Design the window of a fold-down instrument door. Users watch the run through it, and it must stop the 254 nm light of a disinfecting lamp inside.

The datum is on the centre line, level with the opening's lowest edge. The opening is 283 mm wide and 171 mm high overall. The pane lies behind it on a 2.5 mm rim, and a steel plate clamps it from the back; both will suit your thickness. Around it stand two hinge arms, 147 mm either side of the centre, screw bosses 16.6 mm below the datum and magnet cups 177 mm above it.

The door's hinges allow 250 g. A hand may push on the middle with 20 N. Temperatures run from 20 to 45 °C, and stray drops of 70 % ethanol will reach the edges. 600 a year.

Acrylic blocks 254 nm light and stays clear; polycarbonate would yellow under the lamp. A plain rectangle of 293 x 193.1 x 3 mm weighs 170 cm³ x 1.19 = 202 g. Glass of that thickness would be about 420 g, over the limit.

The pane covers the whole rim and reaches down to the lower bosses, which carry it, so it needs no holes. It has 0.5 mm a side to the hinge arms and about 0.4 mm in height altogether. Over 25 K acrylic grows by 0.5 mm in width and 0.34 mm in height, so it stays free.

Alcohol crazes acrylic where stress is locked in, and a laser leaves such stress along its cut. I therefore have the pane sawn from tinted cast sheet and its edges milled cold, with 3 mm corner radii. Even so, the faces should be cleaned without alcohol.

The model, in build123d:

```python
"""Pane, as it stands in the shut door: z points up and y inward.

The origin is on the centre line, 61.6 mm below the brief's datum.
"""

from build123d import *

PANEL_T = 1.5
DOOR_T = 14.5
WINDOW_HALF = 141
WINDOW_LOW = 62
WINDOW_TOP = 232
PANE_T = 3
RETAINER_Y = DOOR_T - PANEL_T
PANE_Y = RETAINER_Y - PANE_T


def outline(points):
    """A polygon, drawn anticlockwise; a third number rounds that corner."""
    area = sum(a[0] * b[1] - a[1] * b[0] for a, b in zip(points, points[1:] + points[:1]))
    with BuildSketch(mode=Mode.PRIVATE) as sketch:
        Polygon(*[p[:2] for p in points[::1 if area > 0 else -1]], align=None)
        for x, y, radius in (p for p in points if len(p) == 3):
            fillet(sketch.vertices().sort_by_distance((x, y, 0))[0], radius)
    return sketch.face()


def oblong(x0, x1, y0, y1, radius=0):
    return [(x, y, radius) if radius else (x, y) for x, y in ((x0, y0), (x1, y0), (x1, y1), (x0, y1))]


def prism(axis, points, start, end, mode=Mode.ADD, taper=0):
    """An outline across the axis (in y z, x z or x y), extruded from start to end."""
    plane, sign = {"x": (Plane.YZ, 1), "y": (Plane.XZ, -1), "z": (Plane.XY, 1)}[axis]
    return extrude(plane.offset(sign * start) * outline(points), sign * (end - start), taper=taper, mode=mode)


with BuildPart() as pane:
    prism("y", oblong(-WINDOW_HALF - 5.5, WINDOW_HALF + 5.5, WINDOW_LOW - 16.8, WINDOW_TOP + 6.3, 3), PANE_Y, RETAINER_Y)

result = pane.part
```
